Two pivots in a lamp arm are held by disc springs on a threaded spindle. This part compresses the springs, sets the friction once at assembly, and must then never move.

- Spindle thread: M6 × 0.75. Measured from the springs' top, full thread runs from 1.2 to 5.8 mm.
- The springs push with 280 N on a circle 7.2 mm across.
- As the pivot turns, the springs drag on this part with up to 0.2 N m in either direction.
- It is adjusted with a key from the free end, before the pivot goes into its tube.
- The tube is 15.6 mm square inside, and the part turns with the spindle in it.
- Two wires leave the spindle's bore at the free end and must not be obstructed.
- Dry, indoors; 10,000 a year.

This is a small round nut, so it is turned and tapped from bar. The load is only 280 N, and free-cutting steel is ample.

At 11 mm across it covers the springs' 7.2 mm contact circle and leaves 2.3 mm to the tube's walls. The length of 6 mm uses all the spindle's thread, about six turns, and the open bore lets the wires out.

Two flats, 10 mm apart and 3 mm long, take the key at the free end. The springs' drag would slowly unwind a plain nut, so an M2.5 cross thread at mid-length takes a set screw that bears on the spindle. It sits a quarter turn from the flats, so the key does not cover it. Nickel plating keeps the steel from rusting.

The part in CadQuery (millimetres):

```python
"""Collar."""

import cadquery as cq

SPINDLE_THREAD = 6
COLLAR_D, COLLAR_L = 11, 6
COLLAR_AF, COLLAR_FLAT_L = 10, 3  # flats for the key that sets the friction


def flats(across, top, length):
    """Cuts two flats across Y on the end of a round."""
    return (
        cq.Workplane("XY", origin=(0, 0, top - length))
        .rarray(1, 1.5 * across, 1, 2)
        .rect(2 * across, across / 2)
        .extrude(length)
    )


collar = (
    cq.Workplane("XY")
    .circle(COLLAR_D / 2)
    .extrude(COLLAR_L)
    .edges("%CIRCLE")
    .chamfer(0.3)
    .cut(flats(COLLAR_AF, COLLAR_L, COLLAR_FLAT_L))
    .cut(cq.Workplane("XY").circle(SPINDLE_THREAD / 2).extrude(COLLAR_L))
    .cut(cq.Workplane("YZ", origin=(0, 0, COLLAR_L / 2)).circle(2.5 / 2).extrude(COLLAR_D))
)

result = collar
```
